Magnetic sensors count a servo motor's turns, and stray fields from outside must be kept away from them. The part goes inside a plastic cover with a round room, 34.5 mm across at its closed end and 35 mm at its mouth, 20.2 mm away. From that closed end, the things to enclose are a 31 mm circuit board at 10.5 to 11.5 mm, a plug and wires that come as near as 1.4 mm, and a counting magnet that reaches out to 16.7 mm; a metal rim 34.7 mm across begins at 18.7 mm and mustn't be touched. Wires enter from one side through an 8 mm square opening, centred 6.5 mm from the closed end and 4.9 mm off the middle. It is dry in there, at up to about 80 °C, and 60,000 are needed a year.

Stray field is led round the sensors by soft steel, so this is a cup of DC01, 0.5 mm thick, zinc plated against rust.

The outside is 34.2 mm, which slides to the end of the room with 0.15 mm a side for glue. At 17.5 mm deep it covers the whole counting magnet and stops 1.2 mm short of the metal rim. The thin end also stays clear of the wires.

That depth can be drawn in one stroke: the blank is about 59 mm across, 1.75 times the cup. The outer corner has a 2 mm radius, so the sheet flows over the punch without tearing.

One window, 11 mm wide and 9 mm along the axis with 1.5 mm corners, lets the wires in. It begins 2.5 mm from the closed end, past the corner radius, so it is cut in straight wall. The rest of the wall stays whole.

The part in build123d (millimetres):

```python
"""Shield."""

import math
from build123d import *

SCREW_SEAT_AT = 63
COVER_WALL = 1.8
ROOM_END = SCREW_SEAT_AT - COVER_WALL
SIGNAL_AT, SIGNAL_OFFSET = 54.7, 4.9
SHIELD_D, SHIELD_H, SHIELD_T, SHIELD_R = 34.2, 17.5, 0.5, 2
SHIELD_WINDOW = (11, 9)  # across and along, for the harness


def outline(corners):
    """A face through corners (x, y, radius)."""
    points, edges, spans = [Vector(x, y) for x, y, _ in corners], [], []
    for k, (here, (_, _, r)) in enumerate(zip(points, corners)):
        a, b = (points[k - 1] - here).normalized(), (points[(k + 1) % len(points)] - here).normalized()
        half = math.radians(a.get_angle(b)) / 2
        spans.append((here + a * r / math.tan(half), here + (a + b).normalized() * r * (1 / math.sin(half) - 1), here + b * r / math.tan(half)))
    for k, (start, middle, end) in enumerate(spans):
        if (start - spans[k - 1][2]).length > 1e-6:
            edges.append(Edge.make_line(spans[k - 1][2], start))
        if corners[k][2]:
            edges.append(Edge.make_three_point_arc(start, middle, end))
    face = Face(Wire(edges))
    return face if face.normal_at().Z > 0 else -face


def shield_cup(inset, height):
    with BuildPart() as cup:
        with BuildSketch(Plane.XZ):
            add(outline([(0, inset, 0), (SHIELD_D / 2 - inset, inset, SHIELD_R - inset), (SHIELD_D / 2 - inset, height, 0), (0, height, 0)]))
        revolve(axis=Axis.Z)
    return cup.part


outside, inside = shield_cup(0, SHIELD_H), shield_cup(SHIELD_T, SHIELD_H)
with BuildPart() as shield:
    add(outside)
    add(inside, mode=Mode.SUBTRACT)
    with BuildSketch(Plane.XZ):  # window for the wires
        with Locations((SIGNAL_OFFSET, ROOM_END - SIGNAL_AT + SHIELD_T)):
            RectangleRounded(*SHIELD_WINDOW, 1.5)
    extrude(amount=SHIELD_D, mode=Mode.SUBTRACT)

result = shield.part
```
